- Crosses the front of a ball intake above its roller. It keeps balls from riding over the top and holds the two end plates apart.
- The end plates are 3 mm thick, with inner faces 476.8 mm apart. Each has a 6.6 mm hole; datum is the axis through both.
- The roller's wheels are 76 mm across. Their axis is 133 mm below the datum and 11 behind it. The balls are 241 mm.
- Room: stay within 15 mm of the axis, so that the plates' edges take the first contact.
- Load: a 300 N knock at mid-span. The intake itself gives way under a slow push.
- The plates can only be reached from outside.
- Indoors. One a year.

A knock of 300 N at mid-span bends the bar by 300 x 477/4 = 36 N m. Half-inch hex bar has a section modulus of 213 mm³ at its corners, so the stress is 168 MPa. 7075-T6 yields near 500, which leaves room for harder hits than the one assumed. The bar springs about 6 mm and comes back.

Its corners reach 7.3 mm from the axis, half of what is allowed. The gap down to the wheels is 88 mm, far too small for a ball.

I saw it 2 mm over length. On the lathe each end is faced square, down to 476.8 mm in all, because those faces set the distance between the plates. They are then chamfered and tapped M6, 16 mm deep, for a screw from outside. The flats give a spanner a hold while the screws are tightened. The bar is painted with its threads masked.

CAD program (build123d, mm):

```python
"""Guard bar. The z axis is the level axis through the plates' holes, and z = 0 is one plate's inner face."""

from math import radians, tan
from build123d import *

INCH = 25.4
SHEET = 3
NO_8, NO_10 = 4.17, 4.83  # inch threads 8-32 UNC and 10-32 UNF, not used on this bar
PITCH = {4: 0.7, 5: 0.8, 6: 1, NO_8: INCH / 32, NO_10: INCH / 32}
TAP_DEPTH = 16
DRILL_DEPTH = 20
LEAD = 0.5  # chamfer where no other is given; this bar's ends take HEX_LEAD
DRILL_POINT = tan(radians(31))  # the height of a 118 degree point over its radius
HEX = 12.7
HEX_END_R = 7.5
HEX_LEAD = 1.5
CARRIAGE_IN = 241.4


def hexagon(flats):
    with BuildSketch() as sketch:
        RegularPolygon(flats / 2, 6, major_radius=False)
    return sketch.sketch


def tapped_hole(thread, depth=TAP_DEPTH):
    """The room of a blind tapped hole that opens at z = 0 and runs up."""
    core, floor = (thread - PITCH[thread]) / 2, depth + DRILL_DEPTH - TAP_DEPTH
    with BuildPart() as hole:
        with BuildSketch(Plane.XZ):
            Polygon((0, 0), (thread / 2, 0), (thread / 2, depth), (core, depth), (core, floor), (0, floor + core * DRILL_POINT), align=None)
        revolve(axis=Axis.Z)
    return hole.part


def chamfered(radius, length, lead=LEAD):
    """The outline (radius, z) of a bar with both ends chamfered."""
    return [(radius - lead, 0), (radius, lead), (radius, length - lead), (radius - lead, length)]


def end_profile(radius, length, lead=LEAD, bore=0):
    """Half the section of such a bar."""
    with BuildSketch(Plane.XZ) as sketch:
        Polygon((bore / 2, 0), *chamfered(radius, length, lead), (bore / 2, length), align=None)
    return sketch.sketch


length = 2 * (CARRIAGE_IN - SHEET)

with BuildPart() as bar:
    extrude(hexagon(HEX), amount=length)
    revolve(end_profile(HEX_END_R, length, HEX_LEAD), axis=Axis.Z, mode=Mode.INTERSECT)
    with Locations(Location(), Location((0, 0, length), (180, 0, 0))):
        add(tapped_hole(6), mode=Mode.SUBTRACT)

result = bar.part
```
